- Joins one end of a gantry bridge to its guides and holds the drive that moves it.
- Datum: the plane of the guide blocks' faces, the lower rail's axis, and the middle between the blocks.
- Four size 30 blocks at ±230 mm, on rails at heights 0 and 140 mm. Each is 98 x 60 mm with four M8 threads on a 40 x 40 mm pattern.
- Reducer: axis at height 64 mm, flange 116 mm, nose 60 mm, four M6 on a 100 mm circle. Its flange must seat 20 mm out from the block plane for the pinion to meet the rack.
- The bridge's end plate bolts on outside with six M12: at ±140 mm, heights -5 and 145, and at ±245 mm, height 70.
- An M8 x 1 sensor at (-120, 99) and a lubricating brush with a hollow M8 x 1 stud, 10 mm long, at (120, 75) face the rack.
- Loads: 3 kN downwards; 1 kN along the rail, 3 kN at peak.
- Behind bellows, some damp. Yearly need: 60.

Two depths conflict here. The reducer must seat 20 mm from the guide blocks, but the M12 screws should reach 20 mm into the aluminium, and their blind holes go deeper still. So the plate is 40 mm thick, with a 118 mm pocket 20 mm deep for the reducer. The M12 threads are then 23.5 mm deep.

The outline, 560 x 204 mm, just covers the four blocks. Sixteen M8 screws hold them, with heads sunk 9 mm so that the end plate lies flat over them.

Between end plate and shoe, the vertical load should not hang on friction. Two 10 mm dowels at ±180 mm carry it: 1.5 kN each over 18 mm of seat is about 8 MPa. Their holes are reamed through the end plate with the two clamped together. Between shoe and guide blocks it does hang on friction, as the M8 screws stand in 9 mm holes. Tightened to 10 kN each, with a friction of 0.15, the sixteen hold 24 kN; weight and peak drive together make 4.2 kN.

Sensor and brush screw into M8 x 1 threads, each at the bottom of a 20 mm well. The sensor's well leaves room for a lock nut and socket; the brush goes in from the rack's side, and its well lets the grease line in. The shoe is milled from 6061 plate in two set-ups, which gives flat faces and a true 60 mm bore, and is anodised against damp.

The model, in build123d:

```python
"""Bridge shoe, drawn at its height and depth in the machine: the guide blocks' faces at y = -1565, the lower rail's axis at z = 640, the outside towards -y. The middle between the blocks is at x = 0."""

import math
from build123d import *

UP = (0, 0, 1)
FORE = (0, -1, 0)
AFT = (0, 1, 0)
BOTH = (-1, 1)
CUT = Mode.SUBTRACT
PITCH = {3: 0.5, 4: 0.7, 5: 0.8, 6: 1.0, 8: 1.25, 10: 1.5, 12: 1.75, 14: 2.0, 16: 2.0, 20: 2.5}
CLEARANCE = {3: 3.4, 4: 4.5, 5: 5.5, 6: 6.6, 8: 9, 10: 11, 12: 13.5}
COUNTERBORE = {3: 6, 4: 8, 5: 10, 6: 11, 8: 14}
COUNTERSINK = 2.24  # ISO 10642: head over thread
CLINCH_HOLE = 5.4  # self-clinching nut M4
LEAD_IN = 0.5
SKIN = 2


def facing(way, points):
    """A place at each point, with its z along way."""
    return [Location(Plane(origin=point, z_dir=way)) for point in points]


def spread(count, pitch, middle=0):
    return [middle + (k - (count - 1) / 2) * pitch for k in range(count)]


def circle_of(count, diameter, z, start=0, x=0):
    turns = [math.radians(start + 360 * k / count) for k in range(count)]
    return [(x + diameter / 2 * math.cos(a), diameter / 2 * math.sin(a), z) for a in turns]


def block(x0, x1, y0, y1, z0, z1, mode=Mode.ADD):
    with Locations(((x0 + x1) / 2, (y0 + y1) / 2, (z0 + z1) / 2)):
        Box(abs(x1 - x0), abs(y1 - y0), abs(z1 - z0), mode=mode)


def rounds(places, d, z0, z1, mode=Mode.ADD):
    """A cylinder from z0 to z1 along each place's z."""
    with Locations(*[place * Pos(0, 0, (z0 + z1) / 2) for place in places]):
        Cylinder(d / 2, abs(z1 - z0), mode=mode)


def holes(way, points, d, depth):
    rounds(facing(way, points), d, -depth, 0, CUT)


def seat(way, point, d, depth):
    """A bore with a lead-in at its mouth."""
    holes(way, [point], d, depth)
    with Locations(facing(way, [point])[0] * Pos(0, 0, -LEAD_IN / 2)):
        Cone(d / 2, d / 2 + LEAD_IN, LEAD_IN, mode=CUT)


class Bolts:
    """Like screws: each place is where a head bears, and grip is the thickness that it clamps."""

    def __init__(self, d, length, grip, places, kind="ISO4762"):
        self.d, self.length, self.grip, self.places, self.kind = d, length, grip, places, kind

    def at(self, *frames):
        return Bolts(self.d, self.length, self.grip, [f * p for f in frames for p in self.places], self.kind)

    def within(self, frame):
        return self.at(frame.inverse())

    def clear(self, sunk=0):
        rounds(self.places, CLEARANCE[self.d], -self.grip - 0.5, 0.5, CUT)
        if self.kind == "ISO10642":
            head = COUNTERSINK * self.d / 2
            with Locations(*self.places):
                Cone(0, head, head, align=(Align.CENTER, Align.CENTER, Align.MAX), mode=CUT)
        if sunk:
            rounds(self.places, COUNTERBORE[self.d], 0, sunk, CUT)

    def tap(self, through=0):
        """A blind thread with its core hole under it, or a thread through a wall so thick."""
        pitch = PITCH[self.d]
        end = self.grip + through + 0.5 if through else self.length + 2 * pitch
        rounds(self.places, self.d, -end, 0.5 - self.grip, CUT)
        if not through:
            rounds(self.places, self.d - pitch, -end - 2.5 * pitch, -end, CUT)

    def core(self, depth):
        """A clearance hole in a layer under the grip."""
        rounds(self.places, CLEARANCE[self.d], -self.grip - depth, -self.grip, CUT)

    def clinch(self):
        rounds(self.places, CLINCH_HOLE, -self.grip - SKIN - 0.5, 0.5 - self.grip, CUT)

    def clinch_nuts(self):
        return [place * Pos(0, 0, -self.grip - SKIN) * Rot(180, 0, 0) for place in self.places]

    def bought_tap(self):
        rounds(self.places, self.d, -self.length - 2, -self.grip, CUT)

    def threads(self, through=0):
        end = self.grip + through if through else self.length + 2
        return [thread(self.d, (p * Pos(0, 0, -self.grip)).position, (p * Pos(0, 0, -end)).position) for p in self.places]


def thread(d, start, end, male=False, pitch=None):
    return {"male": male, "d": d, "pitch": pitch or PITCH[d], "from": [round(v, 3) for v in start], "to": [round(v, 3) for v in end]}


class Guide:
    """A profile rail along x, standing on z = 0, and its block."""

    def __init__(self, w, h, pitch, d, grip, screw, count, block_size, block_holes, buffer_size):
        self.w, self.h, self.pitch, self.d = w, h, pitch, d
        self.block_w, self.block_l, self.block_h = block_size
        self.block_holes, (self.buffer_reach, self.buffer_h, self.buffer_screw) = block_holes, buffer_size
        self.spots, self.grip, self.screw = spread(count, pitch), grip, screw
        self.length = count * pitch

    def bolts(self, skip=()):
        return Bolts(self.d, self.screw, self.grip, facing(UP, [(x, 0, self.grip) for x in self.spots if x not in skip]))

    def block_bolts(self, length, grip):
        along, across = self.block_holes
        return Bolts(self.d, length, grip, facing(UP, [(a * along / 2, b * across / 2, self.block_h + grip) for a in BOTH for b in BOTH]))

    def buffer_bolt(self):
        return Bolts(self.d, self.buffer_screw, self.grip + 15, facing(UP, [(0, 0, self.grip + 15)]))


BEAM_FACE = -1505
SEAT_T = 12
RAIL_Z = (640, 780)
BEDDING_T = 3
SEAT_FACE = BEAM_FACE - SEAT_T - BEDDING_T
X_GUIDE = Guide(28, 26, 80, 8, 14, 25, 63, (60, 98, 45), (40, 40), (56, 16, 40))
PINION_D = 42.44
RACK_W = 24
RACK_BACK = 22
REDUCER_FLANGE = 116
REDUCER_NOSE = 60
PINION_Z = 704
X_BLOCK_AT = 230
X_RAILS = [Pos(0, SEAT_FACE, z) * Rot(90, 0, 0) for z in RAIL_Z]
X_RACK = Pos(0, SEAT_FACE, PINION_Z + PINION_D / 2) * Rot(90, 0, 0)
REDUCER_BOLTS = Bolts(6, 20, 10, facing(UP, circle_of(4, 100, 10)))
RACK_LINE = RACK_BACK - 8
BRUSH_D = 20
SWITCH_D = 8
SWITCH_GAP = 2
SWITCH_WELL = 20
DOG_T = 8
SHOE_L, SHOE_T, SHOE_Z, SHOE_POCKET = 560, 40, (608, 812), 20
SHOE_IN = SEAT_FACE - X_GUIDE.block_h
SHOE_OUT = SHOE_IN - SHOE_T
X_BLOCKS = [Pos(s * X_BLOCK_AT, 0, 0) * rail for rail in X_RAILS for s in BOTH]
X_BLOCK_BOLTS = X_GUIDE.block_bolts(40, 31)
X_DRIVE = Pos(0, SHOE_OUT + SHOE_POCKET, PINION_Z) * Rot(90, 0, 0)
X_SWITCH_AT, X_GREASE_Z = 120, PINION_Z + (PINION_D - BRUSH_D) / 2
X_BRUSH = facing(AFT, [(X_SWITCH_AT, SHOE_IN, X_GREASE_Z)])[0]
X_SWITCH = X_RACK * Pos(-X_SWITCH_AT, RACK_LINE, RACK_W + DOG_T + SWITCH_GAP)
END_PLATE_T = 20
END_PLATE_OUT = SHOE_OUT - END_PLATE_T
SHOE_BOLTS = Bolts(12, 40, END_PLATE_T, facing(FORE, [(a * x, END_PLATE_OUT, z) for a in BOTH for x, z in ((140, 635), (140, 785), (245, 710))]))
DOWEL_SEAT = 9.96
SHOE_DOWELS = facing(FORE, [(s * 180, SHOE_OUT, 710) for s in BOTH])

with BuildPart() as part:
    block(-SHOE_L / 2, SHOE_L / 2, SHOE_OUT, SHOE_IN, *SHOE_Z)
    holes(FORE, [(0, SHOE_OUT, PINION_Z)], REDUCER_FLANGE + 2, SHOE_POCKET)
    seat(FORE, X_DRIVE.position, REDUCER_NOSE, SHOE_T - SHOE_POCKET)
    REDUCER_BOLTS.at(X_DRIVE).tap(SHOE_T - SHOE_POCKET)
    X_BLOCK_BOLTS.at(*X_BLOCKS).clear(SHOE_T - X_BLOCK_BOLTS.grip)
    SHOE_BOLTS.tap()
    rounds(SHOE_DOWELS, DOWEL_SEAT, -SHOE_T, 0, CUT)
    switch_and_brush = [(place.position.X, SHOE_OUT, place.position.Z) for place in (X_SWITCH, X_BRUSH)]
    holes(FORE, switch_and_brush, SWITCH_WELL, SHOE_T / 2)
    holes(FORE, switch_and_brush, SWITCH_D, SHOE_T)

result = part.part
```
